One stem has to pierce a refrigerant can, shut the gas off and stay captive. Heights are from the tap's can end.

- Can top: at 5.9 mm. Pierce about 3 mm past it with 200 N; open, stand at least 0.5 mm clear.
- Body: 3.5 mm throat up to 12.5 mm, then a 60° seat to 5.8 mm diameter. Chamber 7.4 mm wide from 17.5 to 23.5 mm, with a 3 mm side port at 21.25 mm. M7 × 0.75 female thread from 23.5 to 29.9 mm. Seal bore 7.5 mm from 30 to 40.6 mm.
- Seal: O-ring 5 × 1.5 mm, fitted from the handle end.
- Nut: 60° stop cone, 7 mm wide at 41.5 mm, narrowing to a 5.5 mm hole; its top is at 43.5 mm.
- Handle: pressed on, socket 4.9 mm × 5.5 mm deep, with finger room below it.
- Hand torque up to 2 N m; 15 bar; damp engine bays.
- Quantity: 50,000 a year.

Piercing needs a hard point and the thread needs a tough core. C45 steel gives both: turned and knurled from rod, tumbled, hardened at the point only, ground, then zinc plated against rust.

- **Needle:** 2 mm with a 40° point. It leaves 6.5 mm² of the throat open.
- **Cone:** 58° in the 60° seat, so it touches first at the throat's edge. Shut, the point stands 2.9 mm past the can's top. Seven turns lift it 5.25 mm, to 2.4 mm clear.
- **Plug:** 5.5 mm. When open it stands opposite the port, with the thread above it, so gas passes freely.
- **Ring groove:** 5.1 mm diameter, 2 mm wide, giving 20% squeeze. Lands of 7.44 mm guide the stem in the bore.
- **Upper cone:** 60°. The ring climbs it at assembly, and it meets the nut as the open stop.
- **Relief:** 5.8 mm, above the thread. A fork there takes the force of pressing on the handle.
- **Shank:** 5 mm. At 2 N m it sees 81 MPa in shear. If it were smooth, only friction would hold the handle against that torque, and the grip fades as the handle's zinc creeps. So a straight knurl is cut over the top 5.5 mm: 26 teeth, 0.25 mm deep and 5 mm across their crests. They bite 0.05 mm into the socket over 4.4 mm of their length, 5.7 mm² in all, so 2 N m presses on the zinc with about 140 MPa; die-cast zinc yields above 200 MPa. At the knurl's root, 4.5 mm across, the stem sees 112 MPa in shear. A thin sleeve covers the knurl while the ring goes on.

The model, in FreeCAD:

```python
"""Stem, point down. Heights are from its point, which is TIP_Z above the tap's can end when shut.

BODY_L and SEAT_Z are heights from the can end.
"""

from math import radians, tan
import FreeCAD as App
import Part
from FreeCAD import Vector

EDGE = 0.3
BODY_L = 41.5
THROAT_D = 3.5
SEAT_Z = 12.5
SEAT_ANGLE = 60
DRIVE_D, DRIVE_PITCH, TURNS = 7, 0.75, 7  # M7 x 0.75, turns from shut to open
SEAL_BORE = 7.5
LEAD_IN_ANGLE = 60
BACK_SEAT_D = 7
SHANK_D, STEM_L, END_ANGLE = 5, 53.5, 30
TIP_D, POINT_ANGLE, NEEDLE_D, NEEDLE_L = 0.2, 40, 2, 8.1
CONE_ANGLE = SEAT_ANGLE - 2  # it seals at the throat's edge, and beds in to the whole seat under a hard hand
PLUG_D, PLUG_TOP, DRIVE_RELIEF_D, DRIVE_RELIEF_W = 5.5, 16, 5.8, 1.2
LAND_D, LAND_W, LAND_EDGE = SEAL_BORE - 0.06, 1, 0.15
GROOVE_D = 5.1
GROOVE_W = 2
KNURL_L, KNURL_DEPTH, KNURL_TEETH = 5.5, 0.25, 26  # as long as the handle's socket is deep


def rise(d0, d1, angle=90):
    """Length of a cone of that included angle between two diameters."""
    return abs(d1 - d0) / 2 / tan(radians(angle / 2))


STROKE = TURNS * DRIVE_PITCH
TIP_Z = SEAT_Z - NEEDLE_L - rise(NEEDLE_D, THROAT_D, CONE_ANGLE)  # shut: the cone is on its seat
CONE_TOP = NEEDLE_L + rise(NEEDLE_D, PLUG_D, CONE_ANGLE)
LANDS_TOP = BODY_L - STROKE - TIP_Z - rise(BACK_SEAT_D, LAND_D, LEAD_IN_ANGLE)  # open: the cone above the lands meets the nut
GROOVE_Z = LANDS_TOP - LAND_W - GROOVE_W
LANDS_Z = GROOVE_Z - LAND_W
DRIVE_TOP = LANDS_Z - DRIVE_RELIEF_W
STEM_NEEDLE = [(TIP_D, 0), (NEEDLE_D, rise(TIP_D, NEEDLE_D, POINT_ANGLE)), (NEEDLE_D, NEEDLE_L), (PLUG_D, CONE_TOP)]
STEM_DRIVE = [(PLUG_D, PLUG_TOP), (DRIVE_D, PLUG_TOP + rise(PLUG_D, DRIVE_D)), (DRIVE_D, DRIVE_TOP),
              (DRIVE_RELIEF_D, DRIVE_TOP), (DRIVE_RELIEF_D, LANDS_Z),
              (DRIVE_D, LANDS_Z), (LAND_D, LANDS_Z + rise(DRIVE_D, LAND_D))]
STEM_GROOVE = [(LAND_D, GROOVE_Z - LAND_EDGE), (LAND_D - 2 * LAND_EDGE, GROOVE_Z), (GROOVE_D, GROOVE_Z),
               (GROOVE_D, GROOVE_Z + GROOVE_W), (LAND_D - 2 * LAND_EDGE, GROOVE_Z + GROOVE_W),
               (LAND_D, GROOVE_Z + GROOVE_W + LAND_EDGE)]
STEM_SHANK = [(LAND_D, LANDS_TOP), (SHANK_D, LANDS_TOP + rise(SHANK_D, LAND_D, LEAD_IN_ANGLE)),  # the O-ring climbs this cone
              (SHANK_D, STEM_L - rise(0, 2 * EDGE, END_ANGLE)), (SHANK_D - 2 * EDGE, STEM_L)]


def half(outline):
    """The half section of a turned outline, closed along the axis."""
    points = [(0, outline[0][1]), *[(d / 2, z) for d, z in outline], (0, outline[-1][1])]
    return Part.Face(Part.makePolygon([Vector(x, 0, z) for x, z in points + points[:1]]))


stem = half(STEM_NEEDLE + STEM_DRIVE + STEM_GROOVE + STEM_SHANK).revolve(Vector(0, 0, 0), Vector(0, 0, 1), 360)

# Straight knurl for the handle: 90 degree grooves cut into the shank, which leave the crests at SHANK_D
r, z = SHANK_D / 2, STEM_L - KNURL_L
corners = [Vector(r + KNURL_DEPTH, 0, z), Vector(r, KNURL_DEPTH, z), Vector(r - KNURL_DEPTH, 0, z), Vector(r, -KNURL_DEPTH, z)]
groove = Part.Face(Part.makePolygon(corners + corners[:1])).extrude(Vector(0, 0, KNURL_L))
knurl = [groove.rotated(Vector(0, 0, 0), Vector(0, 0, 1), (i + 0.5) * 360 / KNURL_TEETH) for i in range(KNURL_TEETH)]
stem = stem.cut(knurl)

result = stem
Part.show(result)
```
